This cover closes the lower front left corner of a machine's iron base, carries a door, and frames a recessed pan with two air taps. From the base's front face, outer side and underside, it rests on four bosses 16 mm proud of the side, 45 and 375 mm back and 40 and 455 mm up; the waste bay's wall lies 272 mm in from the side, and a bin slides past 3 mm from that wall. The pan is 238 x 120 mm inside, starting 7 mm in and 276 mm up; the upper cover's lower edge hangs 490 mm up, its inner face 48 mm in front; the door, 3.7 kg and 444 mm wide, has its hinge axis 21 mm outside and 432 mm back, with M4 holes in the hinge's leaf 22 mm before the axis, 62, 252 and 442 mm up. An M5 earth stud stands inside the cover's side, 300 mm back and 210 mm up, for a wire to the base. Sixty are needed a year.

One folded sheet wraps the corner from the bay to the door, so there is no seam at the edge that people see and touch. It is 2 mm DC01, laser cut, bent twice and powder coated. The earth stud is welded on before the coating, and masked, as the coat would insulate it.

The front stands 45 mm before the casting, which makes room for the recessed pan. That leaves a gap toward the bay, and a 55 mm return closes it: it laps 10 mm over the bay's wall, and being 2 mm thick it leaves the bin 1 mm.

The cover is 499 mm high. Its top edge ends 4 mm above the upper cover's lower edge and behind it, so no slit shows.

Four M5 holes in the side meet the bosses. The hinge's M4 threads are cut in the sheet itself. That gives under three turns, but the open door pulls at the top of the hinge's axis with only about 3.7 x 9.81 x 224/380 = 21 N. The leaf is 30 mm wide and levers on its far edge, 8 mm behind the screws, so the top one takes about 21 x 30/8 = 80 N, which is still little for an M4 thread in 2 mm steel.

CAD program (FreeCAD, mm):

```python
"""Front left cover.

The origin lies on the floor under the machine's middle; x points right, y back and z up.
The base's front face is at y = -880, its outer side at x = -715 and its underside at z = 110.
"""

import math
import FreeCAD as App
import Part
from FreeCAD import Vector

SHEET = 2
BAY_X = 443
LOWER_X, LOWER_Y, LOWER_Z, LOWER_RETURN = (BAY_X - SHEET, 733), -925, (105, 604), 55
DOOR_Y = 448
DOOR_Z = (108, 596)
PAN_X = (470, 708)
AIR_PAN_Z = (386, 506)
HINGE_HOLE_Y = 22
DOOR_HINGE_HOLES = (-180, 10, 200)  # staggered, so that the heads pass each other as the door folds back
LOWER_SCREWS = [(y, z) for y in (-835, -505) for z in (150, 565)]
LOWER_SCREW_CLEARANCE = 5.5
DOOR_SCREW_D = 4


def outline(points):
    """A face through (point, corner radius); the rounded corners are square."""
    corners = []
    for k, (p, radius) in enumerate(points):
        before = (points[k - 1][0] - p).normalize()
        after = (points[(k + 1) % len(points)][0] - p).normalize()
        middle = p + (before + after) * (radius * (1 - math.sqrt(0.5)))
        corners.append((p + before * radius, middle, p + after * radius, radius))
    edges = []
    for k, (start, middle, end, radius) in enumerate(corners):
        if radius:
            edges.append(Part.Arc(start, middle, end).toShape())
        edges.append(Part.makeLine(end, corners[(k + 1) % len(corners)][0]))
    return Part.Face(Part.Wire(edges))


def drill(y, z, d):
    """A hole through the outer side."""
    return Part.makeCylinder(d / 2, 3 * SHEET, Vector(-LOWER_X[1] - SHEET, y, z), Vector(1, 0, 0))


# Wraps a corner of the base, from the bay to the doors.
inner, outer = -LOWER_X[0], -LOWER_X[1]
return_y, door_y = LOWER_Y + LOWER_RETURN, -DOOR_Y - 2
section = outline([
    (Vector(inner, return_y, LOWER_Z[0]), 0),
    (Vector(inner, LOWER_Y, LOWER_Z[0]), 2 * SHEET),
    (Vector(outer, LOWER_Y, LOWER_Z[0]), 2 * SHEET),
    (Vector(outer, door_y, LOWER_Z[0]), 0),
    (Vector(outer + SHEET, door_y, LOWER_Z[0]), 0),
    (Vector(outer + SHEET, LOWER_Y + SHEET, LOWER_Z[0]), SHEET),
    (Vector(inner - SHEET, LOWER_Y + SHEET, LOWER_Z[0]), SHEET),
    (Vector(inner - SHEET, return_y, LOWER_Z[0]), 0),
])
cover = section.extrude(Vector(0, 0, LOWER_Z[1] - LOWER_Z[0]))

holes = [drill(y, z, LOWER_SCREW_CLEARANCE) for y, z in LOWER_SCREWS]

# Of the door hinge's leaf on a lower cover.
door_middle = (DOOR_Z[0] + DOOR_Z[1]) / 2
holes += [drill(-DOOR_Y - HINGE_HOLE_Y, door_middle + z, DOOR_SCREW_D) for z in DOOR_HINGE_HOLES]

pan = outline([
    (Vector(-PAN_X[1], LOWER_Y - SHEET, AIR_PAN_Z[0]), 4),
    (Vector(-PAN_X[0], LOWER_Y - SHEET, AIR_PAN_Z[0]), 4),
    (Vector(-PAN_X[0], LOWER_Y - SHEET, AIR_PAN_Z[1]), 4),
    (Vector(-PAN_X[1], LOWER_Y - SHEET, AIR_PAN_Z[1]), 4),
]).extrude(Vector(0, 3 * SHEET, 0))

result = cover.cut(holes + [pan])
Part.show(result)
```
